The mower's deck is an upside-down tray of 2.5 mm sheet that carries the engine on top. It needs a cross member underneath, at two places, to take the load out to the hangers at its sides.

- Inside width between the tray's skirts: 863 mm. The bend between top and skirt has an inner radius of 2.5 mm.
- The hangers stand on the deck, 386 mm either side of the middle, with their feet over this member.
- Bolt ends on the spinning blade holder pass 55 mm below the sheet, and need good clearance.

Deck and engine weigh 83 kg. Count half of that on one member, in the middle, with jolts of 3 g. Wet clippings are thrown against it all day. 600 a year.

Half the deck at 3 g is 1,220 N. Over the 773 mm between the hangers, that bends the member with 1,220 × 0.773 / 4 = 236 N m. A 40 × 30 × 2 tube in S235, laid flat, has a section modulus of about 2,390 mm³ and sees 99 MPa. Laid flat it takes only 30 mm of the depth, which leaves 25 mm above the bolt ends. It also gives the hangers' feet a 40 mm wide support.

The tube runs from skirt to skirt so that its ends can be welded there and stiffen the sides too. A square end would foul the bend at the top corner. I saw both ends at 5 degrees, leaning in at the top by 2.6 mm, which just clears the 2.5 mm radius while the lower edge still meets the skirt. The length is 860 mm at mid-height.

The model, in build123d:

```python
"""Deck rib."""

import math
from build123d import *

SKIN = 1.5
PLATE = 4
THICK = 8
TUBE_W, TUBE_H, TUBE_WALL, TUBE_R = 40, 30, 2, 3
HOOP, HOOP_WALL = 25, 1.5
CLEAR = {3: 3.4, 4: 4.5, 5: 5.5, 6: 6.6, 8: 9, 10: 11, 12: 13}
SIDE_OUT = 455
SIDE_IN = SIDE_OUT - PLATE
RAIL_IN = SIDE_IN - TUBE_W
NOSE_X, TAIL_X, END_X = -522, 475, 556
RAIL_TOP = 360
NOSE_Z = 300
RAIL_BOTTOM, RAIL_Z = RAIL_TOP - TUBE_H, RAIL_TOP - TUBE_H / 2
RAIL_FRONT, RAIL_END, REAR_RAIL_X = NOSE_X + TUBE_H, 224, 375
POST_TOP = 517
POST_IN = RAIL_IN - TUBE_H
STUB_Y = 445
PIVOT_SLEEVE_D, FOOT_SLEEVE_D, SLEEVE_PLAY, ACCESS_D = 20, 14, 0.1, 14  # welded in the tubes where bolts pass
PIVOT_X, PIVOT_PITCH, PIVOT_Z = -396, 420, RAIL_Z
PIVOTS = [(PIVOT_X + k * PIVOT_PITCH, PIVOT_Z) for k in (0, 1)]
DECK_T = 2.5
DECK_HALF = 434
DECK_INSIDE = DECK_HALF - DECK_T
DECK_RIB_BEVEL = 5
DECK_RIB_HALF = DECK_INSIDE - TUBE_H / 2 * math.tan(math.radians(DECK_RIB_BEVEL))
HOOP_IN = 440
REAR_FOOT_BOLT = (500, 451)
TANK_SEAM = 543
BOX_X, BOX_HALF, BOX_TOP = 400, 435, 602
BOX_IN = BOX_HALF - SKIN
BOX_INSIDE_H = BOX_TOP - RAIL_TOP - 2 * SKIN
BOX_BOLT_Y = (-370, -130, 130, 370)
OPENING_H = BOX_INSIDE_H - 2 * HOOP
DOWN = (Align.CENTER, Align.CENTER, Align.MAX)


def tube_section(w, h, wall):
    with BuildSketch(mode=Mode.PRIVATE) as sketch:
        RectangleRounded(w, h, TUBE_R)
        RectangleRounded(w - 2 * wall, h - 2 * wall, TUBE_R - wall, mode=Mode.SUBTRACT)
    return sketch.sketch.face()


def tube(length, w=TUBE_W, h=TUBE_H, wall=TUBE_WALL, across=(), down=(), under=(), bevel=0):
    """Rectangular tube along x from 0. across: holes (x, d) along y; down: holes (x, y, d) along z; under: in the lower wall only.

    bevel: both ends lean in at the top by this angle."""
    lean = h / 2 * math.tan(math.radians(bevel))
    with BuildPart() as part:
        extrude(Plane.YZ.offset(-lean) * tube_section(w, h, wall), amount=length + 2 * lean, dir=(1, 0, 0))
        if bevel:
            with BuildSketch(Plane.XZ), Locations((length / 2, 0)):
                Trapezoid(length + 2 * lean, h, 90 - bevel)
            extrude(amount=w, both=True, mode=Mode.INTERSECT)
        for x, d in across:
            with Locations((x, 0, 0)):
                Cylinder(d / 2, w, rotation=(90, 0, 0), mode=Mode.SUBTRACT)
        for x, y, d in down:
            with Locations((x, y, 0)):
                Cylinder(d / 2, h, mode=Mode.SUBTRACT)
        for x, y, d in under:
            with Locations((x, y, 0)):
                Cylinder(d / 2, h, align=DOWN, mode=Mode.SUBTRACT)
    return part.part


TUBES = {
    "rail": dict(length=RAIL_END - RAIL_FRONT, across=[(x - RAIL_FRONT, PIVOT_SLEEVE_D + SLEEVE_PLAY) for x, z in PIVOTS]),
    "rear_rail": dict(length=TAIL_X - REAR_RAIL_X),
    "stub": dict(length=END_X - PLATE - TAIL_X, down=[(REAR_FOOT_BOLT[0] - TAIL_X, STUB_Y - REAR_FOOT_BOLT[1], FOOT_SLEEVE_D + SLEEVE_PLAY)]),
    "front_tube": dict(length=2 * SIDE_IN, w=TUBE_H, h=RAIL_TOP - NOSE_Z),
    "mid_tube": dict(length=2 * POST_IN),
    "box_tube": dict(length=2 * RAIL_IN, down=[(RAIL_IN + y, 0, CLEAR[6]) for y in BOX_BOLT_Y], under=[(RAIL_IN + y, 0, ACCESS_D) for y in BOX_BOLT_Y]),
    "post": dict(length=POST_TOP - RAIL_BOTTOM),
    "battery_arm": dict(length=BOX_X - 2 - RAIL_END + TUBE_W),
    "tank_post": dict(length=TANK_SEAM - THICK - RAIL_TOP, w=HOOP, h=HOOP, wall=HOOP_WALL),
    "deck_rib": dict(length=2 * DECK_RIB_HALF, bevel=DECK_RIB_BEVEL),
    "toe_bar": dict(length=2 * DECK_INSIDE, w=HOOP, h=HOOP, wall=HOOP_WALL),
    "hood_tube": dict(length=2 * HOOP_IN, w=HOOP, h=HOOP, wall=HOOP_WALL),
    "frame_bar": dict(length=2 * BOX_IN, w=HOOP, h=HOOP, wall=HOOP_WALL),
    "frame_upright": dict(length=OPENING_H, w=HOOP, h=HOOP, wall=HOOP_WALL),
}

result = tube(**TUBES['deck_rib'])
```
